- One of two blades on a toy drone's lower rotor, which turns anticlockwise seen from above at 3,140 rpm. 200,000 a year.
- The rotor has 4.9 mN m to spend and should lift about 0.27 N, half of it on each blade.
- Datum: the folding peg, upright, 12.5 mm from the mast; x points outward.
- Peg: 2.8 mm in diameter. Jaws: 1.4 mm apart, reaching 3.5 mm outward from the peg's centre, with a back wall 3.65 mm inward of it.
- The blade must swing 90 degrees each way when it hits something, and fling itself straight again.
- It will strike fingers, furniture and floors, so it has to be light, blunt and hard to break.

A blade that keeps hitting things should bend and not snap, so it is moulded in polypropylene, which is also the lightest common plastic.

The root is a disc of 3.4 mm radius, 1.2 mm thick, with a 3.0 mm hole. It turns in the jaws with 0.1 mm on each face and 0.25 mm to the back wall. It keeps that width to 4.5 mm from the peg, outside the jaws, and only then widens into the blade, so nothing blocks the fold.

The tip is 71.5 mm from the peg, which makes a rotor of 168 mm. The chord falls from 19 to 12 mm and the pitch from 20 to 15 degrees, since the outer part meets faster air. The section is cambered and 0.8 to 1 mm thick.

The blade weighs about 0.8 g, centred 46 mm from the mast, so it pulls with 0.0008 x 0.046 x 329² = 4 N. That flings it straight, and loads the 4.6 mm² beside the hole to only 0.9 MPa.

The tip meets a finger at 0.084 x 329 = 28 m/s, and edges cut square, down to 0.8 mm thick, would meet it with sharp corners. So the leading, trailing and tip edges are rounded right over, to a radius of 0.3 to 0.5 mm, and the tip's corners, seen from above, to 2 mm. Only within 8 mm of the peg does the rounding fade into the square root, where the blade moves at less than 7 m/s.

CAD program (build123d, mm):

```python
"""Lower blade."""

from functools import cache
from build123d import *

PLAY = 0.2  # between mouldings that slide or turn
GRIP_PEG_D = 2.8
ROOT_R = 3.4
ROOT_THICK = 1.2
BLADE_ROWS = [  # x from the peg; y and z of the leading edge, of the trailing edge; camber; thickness; how far in each edge's rounding reaches
    (4.5, ROOT_R, 0, -ROOT_R, 0, 0, ROOT_THICK, 0, 0), (8, 5.5, 1.2, -5.2, -1.4, 0.6, 1, 0.5, 0.7), (14, 5.8, 1.6, -12.2, -5, 1.1, 0.9, 0.45, 0.5),
    # The tip: its corners follow a radius of 2 from above, and it thins toward its end to round that too
    (66.8, 4.43, 3.95, -7.31, 0.67, 0.61, 0.8, 0.4, 0.4), (67.5, 4.29, 3.97, -7.25, 0.75, 0.59, 0.8, 0.44, 0.4),
    (68.1, 3.91, 3.95, -7.19, 0.81, 0.56, 0.8, 0.61, 0.4), (68.5, 3.41, 3.84, -7.16, 0.86, 0.53, 0.8, 0.88, 0.4),
    (69.7, 1.05, 3.47, -7.05, 0.99, 0.36, 0.8, 0.88, 0.4), (70.5, -0.53, 3.21, -6.8, 1.18, 0.23, 0.8, 0.89, 0.48),
    (70.9, -1.32, 3.09, -6.49, 1.35, 0.16, 0.8, 0.89, 0.65), (71.1, -1.71, 3.03, -6.26, 1.46, 0.12, 0.8, 1.27, 1.2),
    (71.25, -2.01, 2.98, -6.03, 1.58, 0.09, 0.74, 0.97, 0.97), (71.38, -2.3, 2.93, -5.75, 1.71, 0.06, 0.57, 0.68, 0.68),
    (71.46, -2.58, 2.87, -5.46, 1.84, 0.04, 0.35, 0.4, 0.4), (71.5, -2.9, 2.78, -5.15, 1.97, 0.03, 0.12, 0.1, 0.1)]
CUT = Mode.SUBTRACT


def camber_line(row):
    """The middle of a section, from the leading edge to the trailing edge."""
    x, lead_y, lead_z, trail_y, trail_z, camber, *_ = row
    points = [(x, lead_y, lead_z), (x, (lead_y + trail_y) / 2, (lead_z + trail_z) / 2 + camber), (x, trail_y, trail_z)]
    return Edge.make_three_point_arc(*points) if camber else Edge.make_line(points[0], points[2])


def blade_section(row):
    """A section of the blade, with its edges rounded right over; the root's stay square."""
    camber, thick, lead_round, trail_round = row[-4:]
    middle = camber_line(row)
    first, last = lead_round / middle.length, 1 - trail_round / middle.length

    def skin(s):
        """The top (1) or the underside (-1), between the roundings."""
        points = []
        for u in (first, (first + last) / 2, last):
            along = middle % u
            square = Vector(0, along.Z, -along.Y)
            points.append(middle @ u + square * (square.Z * s * thick / 2))
        return Edge.make_three_point_arc(*points) if camber else Edge.make_line(points[0], points[2])

    top, under = skin(1), skin(-1)

    def rounding(end, u):
        """Closes the leading (0) or the trailing (1) edge; its middle touches the end of the camber line."""
        a, b, reach = top @ end, under @ end, (middle @ end - middle @ u) * (4 / 3)
        return Edge.make_bezier(a, a + reach, b + reach, b) if reach.length > 0.001 else Edge.make_line(a, b)

    return Face(Wire([top, rounding(1, last), under, rounding(0, first)]))


def blade():
    """A blade that turns anticlockwise, about its folding peg."""
    sections = [blade_section(row) for row in BLADE_ROWS]
    with BuildPart() as part:
        with BuildSketch():
            Circle(ROOT_R)
            Rectangle(BLADE_ROWS[0][0], 2 * ROOT_R, align=(Align.MIN, Align.CENTER))
            Circle((GRIP_PEG_D + PLAY) / 2, mode=CUT)
        extrude(amount=ROOT_THICK / 2, both=True)
        loft(sections, ruled=True)
    return part.part


@cache
def make_lower_blade():
    return blade()


result = make_lower_blade()
```
